Two of these jaws, 1,000 a year in all, face each other in the open, greased slot of a small air gripper and swing 5° in and 17° out. From the jaw's pivot, a 2.5 m6 pin, the other pivot lies 14.3 mm inward, the slot floor 4 mm below, and the slot walls are 8 mm apart. Both jaws are driven by one cross pin, 2 mm thick and 7.8 mm long, which moves up and down 7.15 mm inward of the pivot and is carried at mid-width by a tongue 2.8 mm thick and 5 mm across; one jaw alone may take 83 N from it, and harder blows at the stops. Customers' fingers fix with two M3 screws, 9.25 and 15.6 mm above the pivot, and the bare tips must all but meet when closed; the shop cannot grind inside narrow slots.

The cross pin sets the material: 83 N on 2.15 mm of contact gives about 1,180 MPa, more than tempered 420 steel with 600 MPa yield bears. I mill the jaw from 420 bar and induction harden only the fork, so threads and bore stay tough. The fork is cut to 2.03 mm before hardening, since the shop cannot grind inside it; the sides are ground afterwards to 7.9 mm.

The arm is 2.4 mm wide and stands on one side. The rest of the width is cut back to 3.5 mm from the gripper's centre plane, which clears the tongue and the opposite arm. One design therefore serves both sides.

The blade is 4.65 mm thick, threaded right through and countersunk on both faces, so fingers can go on either. Its inner face stands 1.6 mm from the centre line when upright, which closes the tips to 0.1 mm at 5°. The 2.52 mm bore runs directly on the pin.

The model, in CadQuery:

```python
"""Jaw."""

import math
import cadquery as cq

EDGE = 0.2  # edge break
PIVOT_PITCH = 14.3
PIVOT_X = PIVOT_PITCH / 2
THREAD_D = 3
THREAD_SINK = 3.4
JAW_W, JAW_H, JAW_GAP = 7.9, 18.5, 3.2
HUB_R, BLEND_R, TIP_R = 3, 2.5, 0.3
BLADE_OUT, BLADE_IN = 0.9, PIVOT_X - JAW_GAP / 2
FINGER_FROM_TIP, FINGER_PITCH = 2.9, 6.35
FINGER_ZS = [JAW_H - FINGER_FROM_TIP - k * FINGER_PITCH for k in range(2)]
ARM_TOP = 2.8
ARM_W, ARM_L, ARM_RISE = 2.4, 8.4, 6  # width, length, and the slope of its underside in degrees
FORK_W, FORK_ROOT, FORK_LEAD = 2.03, 7, 0.6  # a running fit on the drive pin
RELIEF_R, RELIEF_Z = 3.5, 2.7  # room for the tongue and for the other jaw's arm
RELIEF_FILLET = 0.5
JAW_BORE, JAW_BORE_SINK = 2.52, 3.1  # runs on the pivot pin


def jaw_outline():
    """The side view of hub, blade and arm, before the fork is cut."""
    rise = math.radians(ARM_RISE)
    blend_x = BLADE_OUT - BLEND_R
    blend_z = math.sqrt((HUB_R + BLEND_R) ** 2 - blend_x**2)
    to_hub = HUB_R / (HUB_R + BLEND_R)
    neck = (blend_x * to_hub, blend_z * to_hub)
    heel = (HUB_R * math.sin(rise), -HUB_R * math.cos(rise))
    toe = (ARM_L, heel[1] + (ARM_L - heel[0]) * math.tan(rise))
    return (
        cq.Workplane("XZ", origin=(0, JAW_W / 2, 0))
        .moveTo(*heel)
        .lineTo(*toe)
        .lineTo(ARM_L, ARM_TOP)
        .lineTo(BLADE_IN + BLEND_R, ARM_TOP)
        .tangentArcPoint((BLADE_IN, ARM_TOP + BLEND_R), relative=False)
        .lineTo(BLADE_IN, JAW_H)
        .lineTo(BLADE_OUT, JAW_H)
        .lineTo(BLADE_OUT, blend_z)
        .tangentArcPoint(neck, relative=False)
        .threePointArc((-HUB_R, 0), heel)
        .close()
    )


def fork_outline(width=FORK_W):
    """The fork's slot from the mouth of one prong to the other; its round root lies between the two middle points."""
    half = width / 2
    upper = [(ARM_L, half + FORK_LEAD), (ARM_L - FORK_LEAD, half), (FORK_ROOT, half)]
    return upper + [(x, -z) for x, z in reversed(upper)]


jaw = (
    jaw_outline()
    .extrude(JAW_W)
    .edges("|Y and (>Z or >X)")
    .fillet(TIP_R)
    .faces("<Y or >Y")
    .edges()
    .fillet(EDGE)
)

# Relief: it leaves the arm standing on the -Y side
relief = (
    cq.Workplane("XZ", origin=(PIVOT_X, ARM_W - JAW_W / 2, RELIEF_Z))
    .moveTo(-RELIEF_R, -RELIEF_Z - 2 * HUB_R)
    .lineTo(-RELIEF_R, 0)
    .threePointArc((0, RELIEF_R), (RELIEF_R, 0))
    .lineTo(RELIEF_R, -RELIEF_Z - 2 * HUB_R)
    .close()
    .extrude(-JAW_W)
    .faces("<Y")
    .edges()
    .fillet(RELIEF_FILLET)
)
jaw = jaw.cut(relief)

# Fork for the drive pin
fork = (
    cq.Workplane("XZ")
    .polyline(fork_outline())
    .close()
    .extrude(JAW_W)
    .union(cq.Workplane("XZ").moveTo(FORK_ROOT, 0).circle(FORK_W / 2).extrude(JAW_W))
)
jaw = jaw.cut(fork)

# Pivot bore
for plane, y in (("XZ", -JAW_W / 2), ("ZX", JAW_W / 2)):
    jaw = (
        jaw.copyWorkplane(cq.Workplane(plane, origin=(0, y, 0)))
        .pushPoints([(0, 0)])
        .cskHole(JAW_BORE, JAW_BORE_SINK, 90)
    )

# Finger threads, M3 through, countersunk on both faces
jaw = (
    jaw.copyWorkplane(cq.Workplane("ZY", origin=(BLADE_OUT, 0, 0)))
    .pushPoints([(z, 0) for z in FINGER_ZS])
    .cskHole(THREAD_D, THREAD_SINK, 90)
)
jaw = (
    jaw.copyWorkplane(cq.Workplane("YZ", origin=(BLADE_IN, 0, 0)))
    .pushPoints([(0, z) for z in FINGER_ZS])
    .cskHole(THREAD_D, THREAD_SINK, 90)
)

result = jaw
```
